Two identical pinions a product, 100,000 a year, pass the carry between the acetal number wheels of a hand-dialled pipette counter. They stand one on the other on a fixed 1.5 mm steel axle, 10.5 mm from the wheels' axis, at a pitch of 6.7 mm.

Heights from the pinion's lower face, mm:
- Driven wheel: 20 teeth, module 0.75, tip radius 7.95, up to z = 1.0.
- Driving wheel: two teeth of the same gear at z = 1.15 to 2.15, then a locking rim of radius 8 at z = 2.15 to 3.15 with a gap over the space between those teeth. Above the rim is a drum of radius 8.
- One pass of the two teeth must turn the driven wheel by 36°. Between passes the rim must keep the pinion from turning.
- Finger-light loads, no lubrication.

The driven wheel must move 36°, two of its twenty teeth, and the two driving teeth also pass two. Any tooth count would carry that. An even count lets every second tooth be a locking tooth, and the same pattern faces the rim after each carry. With eight teeth a carry is a quarter turn.

All eight teeth are 1.95 mm high. They mesh with the driven wheel over 1.0 mm and the driving teeth over 0.8 mm, and stop 0.2 mm below the rim. Four run on to 2.95 mm, and two of these straddle the rim.

The hub is 3.9 mm across at most, which clears the drum, 2.5 mm from the axle's centre. It is 6.7 mm tall and so carries the next pinion at the right height. The bore is 1.7 mm, free on the axle.

PA6 runs better dry against acetal than acetal on itself. It takes up moisture, so each tooth is 0.12 mm thinner than nominal. The moulding gate sits in a 0.4 mm well, off the running face.

The part in CadQuery (millimetres):

```python
"""Carry pinion."""

from math import acos, cos, pi, radians, sin, tan
import cadquery as cq

DRAFT = 0.6  # degrees
PLAY = 0.15  # a side, between mouldings
MODULE = 0.75
PINION_TEETH = 8
BACKLASH = 0.12
AXLE_D = 1.5
PINION_R = 3.7
PINION_ROOT_R = 2.05
GEAR_H = 1.15
DRUM_H = 4.4
LOCK_H = 1
WHEEL_H = DRUM_H + 2 * GEAR_H
WELL_X, WELL_R, WELL_DEPTH = 1.4, 0.6, 0.4  # a well keeps the pinion's gate below its running face


def toothed(count, root_r, tip_r, angles, height):
    """A root cylinder with involute teeth, of a gear of count teeth, at the given angles."""
    pitch_r = MODULE * count / 2
    base_r = pitch_r * cos(radians(20))
    involute = lambda r: tan(acos(min(base_r / r, 1))) - acos(min(base_r / r, 1))
    half = lambda r: pi / 2 / count - BACKLASH / 2 / pitch_r + involute(pitch_r) - involute(r)
    at = lambda r, side: (r * cos(half(r)), side * r * sin(half(r)))
    mid_r = (base_r + tip_r) / 2
    tooth = (
        cq.Workplane("XY")
        .moveTo(*at(root_r - 0.2, 1))
        .lineTo(*at(base_r, 1))
        .threePointArc(at(mid_r, 1), at(tip_r, 1))
        .threePointArc((tip_r, 0), at(tip_r, -1))
        .threePointArc(at(mid_r, -1), at(base_r, -1))
        .lineTo(*at(root_r - 0.2, -1))
        .close()
        .extrude(height)
    )
    gear = cq.Workplane("XY").circle(root_r).extrude(height)
    for a in angles:
        gear = gear.union(tooth.rotate((0, 0, 0), (0, 0, 1), a))
    return gear


angles = [k * 360 / PINION_TEETH for k in range(PINION_TEETH)]
short = 2 * GEAR_H - PLAY - 0.2
hub = cq.Workplane("XY").circle(PINION_ROOT_R - 0.1).extrude(WHEEL_H, taper=DRAFT)
bore = cq.Workplane("XY").circle(AXLE_D / 2 + 0.1).extrude(WHEEL_H)
well = cq.Workplane("XY").center(WELL_X, 0).circle(WELL_R).extrude(WELL_DEPTH)

result = (
    toothed(PINION_TEETH, PINION_ROOT_R, PINION_R, angles, short)
    .union(toothed(PINION_TEETH, PINION_ROOT_R, PINION_R, angles[1::2], short + LOCK_H))
    .union(hub)
    .cut(bore)
    .cut(well)
)
```
